At a welding robot's elbow joint, eight screw heads and a grease drain plug lie at the bottom of a round well, 94 mm across, which opens in the middle of a flat hub face of 122 mm diameter. We need 1,200 closures a year that keep spatter and dust out, come off for service, don't stand out past the hub's edge, and use the four M4 threads that the face has on a 110 mm circle.

Nothing loads this piece but a stray knock, so a flat disc is enough. It is laser-cut from 2 mm DC01 and powder-coated; it needs no bend and no tool of its own.

The diameter is 121 mm, which leaves 0.5 mm of the hub's face visible all round, so the disc's edge can't catch. Four 4.5 mm holes on the 110 mm circle match the threads. Between each hole and the disc's edge 3.2 mm of steel is left, and between the hole and the well there is a land of 5.7 mm for the disc to lie on.

CAD program (build123d, mm):

```python
"""J3 hub cap."""

import copy
import math
from collections import namedtuple
from build123d import *

CUT = Mode.SUBTRACT
Metric = namedtuple("Metric", "pitch drill clear head key bore")
METRIC = {3: Metric(0.5, 2.5, 3.4, 5.5, 2.5, 6.5), 4: Metric(0.7, 3.3, 4.5, 7, 3, 8), 5: Metric(0.8, 4.2, 5.5, 8.5, 4, 10),
          6: Metric(1, 5, 6.6, 10, 5, 11), 8: Metric(1.25, 6.8, 9, 13, 6, 15), 10: Metric(1.5, 8.5, 11, 16, 8, 18),
          12: Metric(1.75, 10.2, 13.5, 18, 10, 20), 16: Metric(2, 14, 17.5, 24, 14, 26)}
DRILL_POINT = 0.18  # height of a 140 degree point, in diameters


def level(z, x=0, y=0):
    """Sketch plane (x, y), looking up."""
    return Plane((x, y, z), (1, 0, 0), (0, 0, 1))


def flank(y, x=0, z=0):
    """Sketch plane (x, z), looking toward -y."""
    return Plane((x, y, z), (1, 0, 0), (0, -1, 0))


def over(plane):
    """The same plane, looking the other way."""
    return Plane(plane.origin, plane.x_dir, -plane.z_dir)


def polar(radius, angle, x=0, y=0):
    return x + radius * math.cos(math.radians(angle)), y + radius * math.sin(math.radians(angle))


def ring(circle, count, start=0):
    return [polar(circle / 2, start + 360 * k / count) for k in range(count)]


def outline(points):
    """A face through corners (x, y) or (x, y, radius)."""
    spots, turns = [Vector(p[0], p[1]) for p in points], []
    for k, point in enumerate(points):
        here = spots[k]
        back, ahead = (spots[k - 1] - here).normalized(), (spots[(k + 1) % len(spots)] - here).normalized()
        if len(point) > 2:
            half = math.acos(back.dot(ahead)) / 2
            leg, rise = point[2] / math.tan(half), point[2] / math.sin(half) - point[2]
            turns.append((here + back * leg, here + (back + ahead).normalized() * rise, here + ahead * leg))
        else:
            turns.append((here,))
    edges = []
    for turn, following in zip(turns, turns[1:] + turns[:1]):
        if len(turn) > 1:
            edges.append(Edge.make_three_point_arc(*turn))
        if (following[0] - turn[-1]).length > 1e-6:
            edges.append(Edge.make_line(turn[-1], following[0]))
    return Face(Wire(edges))


def disc(diameter, x=0, y=0):
    return Face(Wire.make_circle(diameter / 2, level(0, x, y)))


def spun(profile):
    return Solid.revolve(Plane.XZ * outline(profile), 360, Axis.Z)


def pins(diameter, points, plane, height, mode=Mode.ADD):
    add([Solid.extrude(plane * disc(diameter, *p), plane.z_dir * height) for p in points], mode=mode)


K_FACTOR = 0.38


def folded(flat, thickness, bends, plane=Plane.XY):
    """Folds a flat blank on the brake: what lies left of each bend line turns up."""
    sheet = Solid.extrude(flat, (0, 0, thickness))
    for bend in bends:
        along = (Vector(bend.end) - Vector(bend.start)).normalized()
        left, allowance = Vector(0, 0, 1).cross(along), math.radians(abs(bend.angle)) * (bend.radius + K_FACTOR * thickness)
        first = Plane(Vector(bend.start) - left * allowance / 2, z_dir=left)
        hinge = Axis(first.origin + Vector(0, 0, thickness + bend.radius), along) if bend.angle > 0 else Axis(first.origin - Vector(0, 0, bend.radius), -along)
        leg = sheet.split(first.offset(allowance), Keep.TOP).translate(-left * allowance).rotate(hinge, abs(bend.angle))
        sheet = sheet.split(first, Keep.BOTTOM)
        sheet = sheet.fuse(Solid.revolve(sheet.faces().sort_by(Axis(first.origin, left))[-1], abs(bend.angle), hinge), leg)
    add(plane * sheet)


class Screws:
    """A screw pattern. Its plane is the joint face and looks toward the heads; grip is the clamped thickness."""

    def __init__(self, size, length, grip, points, plane=Plane.XY, flip=False, sunk=0, washer=0):
        self.size, self.length, self.grip, self.sunk, self.washer, self.metric = size, length, grip, sunk, washer, METRIC[size]
        self.points = [(x, -y) for x, y in points] if flip else points
        self.plane = over(plane) if flip else plane
        self.thread_depth = math.ceil(length - grip - washer + 1.5 * self.metric.pitch)
        self.drill_depth = math.ceil(self.thread_depth + 2 * self.metric.pitch)

    def on(self, plane):
        """The same pattern in another piece's frame."""
        other = copy.copy(self)
        other.plane = plane
        return other

    def spots(self, height=0):
        return [self.plane.location * Pos(x, y, height) for x, y in self.points]

    def heads(self):
        return self.spots(self.grip + self.washer)

    def tap(self):
        r, core, end = self.size / 2, self.metric.drill / 2, self.drill_depth
        hole = spun([(0, 0.01), (r, 0.01), (r, -self.thread_depth), (core, -self.thread_depth), (core, -end), (0, -end - 2 * core * DRILL_POINT)])
        add([spot * hole for spot in self.spots()], mode=CUT)

    def clear(self):
        pins(self.metric.clear, self.points, self.plane, self.grip, CUT)
        if self.sunk:
            pins(self.metric.bore, self.points, self.plane.offset(self.grip), self.sunk, CUT)

    def threads(self):
        return [{"male": False, "d": self.size, "pitch": self.metric.pitch, "from": list(a.position), "to": list(b.position)}
                for a, b in zip(self.spots(), self.spots(-self.thread_depth))]


LOWER_ARM = 580
SHEET = 2
ARM_BACK = 86
J3_HUB = 126
J3_CAP_SCREWS = Screws(4, 10, SHEET, ring(110, 4, 45), over(flank(ARM_BACK, 0, LOWER_ARM)))


def pierced(face, *holes):
    """A flat blank less its holes, each a face or (diameter, points)."""
    cuts = [cut for hole in holes for cut in ([hole] if isinstance(hole, Face) else [disc(hole[0], *p) for p in hole[1]])]
    return Face(face.outer_wire(), [cut.outer_wire() for cut in cuts])


def passing(screws):
    return screws.metric.clear, screws.points


def j3_hub_cap_flat():
    return pierced(disc(J3_HUB - 5), passing(J3_CAP_SCREWS))


flat = j3_hub_cap_flat()
thickness = SHEET
bends = ()

with BuildPart() as piece:
    folded(flat, thickness, bends)

result = piece.part
```
